- One of two side guides for a 12 kg battery pack that slides into a vehicle from behind.
- The pack is 192 mm wide and 81 mm high. Its underside runs 54 mm above the floor, on glide tape 1 mm thick and 10 mm wide. Its top left corner has a 10 mm bevel.
- The guide fits between two steel walls 397 mm apart.
- A latch cam, 4 mm thick, swings through the right-hand guide into the pack. The cam's mid-plane lies 13 mm ahead of the rear wall. At the guide it sweeps heights from 86 to 120 mm.
- A steel sleeve for the service rod, 20 mm in diameter and 80 mm long, is welded to the outside of each guide and to the rear wall. Its axis lies 66 mm above the floor.
- Sideways and upward play of 1 to 2 mm is wanted, so that a dusty pack still slides.
- Load: about 60 N on each guide, plus knocks as the pack goes in.
- 800 a year, in left and right positions.

A C section holds the pack from below, beside and above with one piece. I fold it from 1.5 mm S235, which welds straight to the steel walls at both ends.

The lips reach 12.5 mm inward from the web, enough for the 10 mm tape. Inside they stand 83.5 mm apart, which leaves 1.5 mm above the pack once the tape is in. The web stands 1.5 mm from the pack's side. On the left the upper lip reaches 1 mm past the pack's bevel. With the pack pushed over to the right, the lip still stops it, at the bevel's edge, after about 2 mm.

The cam passes through a slot 7 mm wide, from 84 to 124 mm high, with 1.5 mm on each side of the cam. I cut the same slot near both ends. The rail then fits either side of the bay when turned round, and one blank serves all 800. Three 92 × 44 mm windows lighten the web between the slots. They start 80 mm above the floor, which leaves solid web for the sleeve, whose top is at 76 mm.

CAD program (CadQuery, mm):

```python
"""Bay rail, drawn as it sits on the left.

z is the height above the floor, y runs to the rear from the middle of the rail, and x = 0 is the web's inner face.
BULKHEAD_Y, WALL_Y, WALL_IN, RAIL_Y and CAM_Y are measured from the middle of the vehicle.
"""

import cadquery as cq

SIDES = (1, -1)  # rear end, front end
THIN = 1.5
SHEET = 2
HALF_L = 405
BULKHEAD_Y = 2
WALL_Y = HALF_L - SHEET  # outer face of the rear wall
WALL_IN = WALL_Y - SHEET
CASE_Z = 54
CASE_H = 81
CASE_TOP = CASE_Z + CASE_H
RAIL_LIP = 14
TAPE_T = 1
RAIL_L, RAIL_Y = WALL_IN - BULKHEAD_Y - SHEET, (WALL_IN + BULKHEAD_Y + SHEET) / 2
MOUTH_PLAY = 1
LATCH_L = 13
CAM_T = 4
CAM_Y = WALL_Y - LATCH_L - CAM_T  # the cam's front face, which holds the pack in
KEEPER_W = 7
KEEPER_Z = (84, 124)


def rounded_bar(x, z, w, h, r):
    """Bar as long as the rail, from the low corner (x, z), with its two +x edges rounded."""
    return (
        cq.Workplane("XY", origin=(x, 0, z))
        .box(w, RAIL_L, h, centered=(False, True, False))
        .edges("|Y and >X")
        .fillet(r)
    )


def windows(points, w, h, r):
    """Cutters for rounded windows through the web."""
    return cq.Workplane("YZ").pushPoints(points).rect(w, h).extrude(THIN).edges("|X").fillet(r)


back, low, high = THIN, CASE_Z - TAPE_T - THIN, CASE_TOP + MOUTH_PLAY + 0.5 + THIN
keeper = CAM_Y + CAM_T / 2 - RAIL_Y

outside = rounded_bar(back - RAIL_LIP, low, RAIL_LIP, high - low, 2 * THIN)
inside = rounded_bar(back - RAIL_LIP, low + THIN, RAIL_LIP - THIN, high - low - 2 * THIN, THIN)

result = (
    outside.cut(inside)
    .cut(windows([(s * keeper, sum(KEEPER_Z) / 2) for s in SIDES], KEEPER_W, KEEPER_Z[1] - KEEPER_Z[0], 1))
    .cut(windows([(k * 112, 102) for k in (-1, 0, 1)], 92, 44, 8))  # lightening
)
```
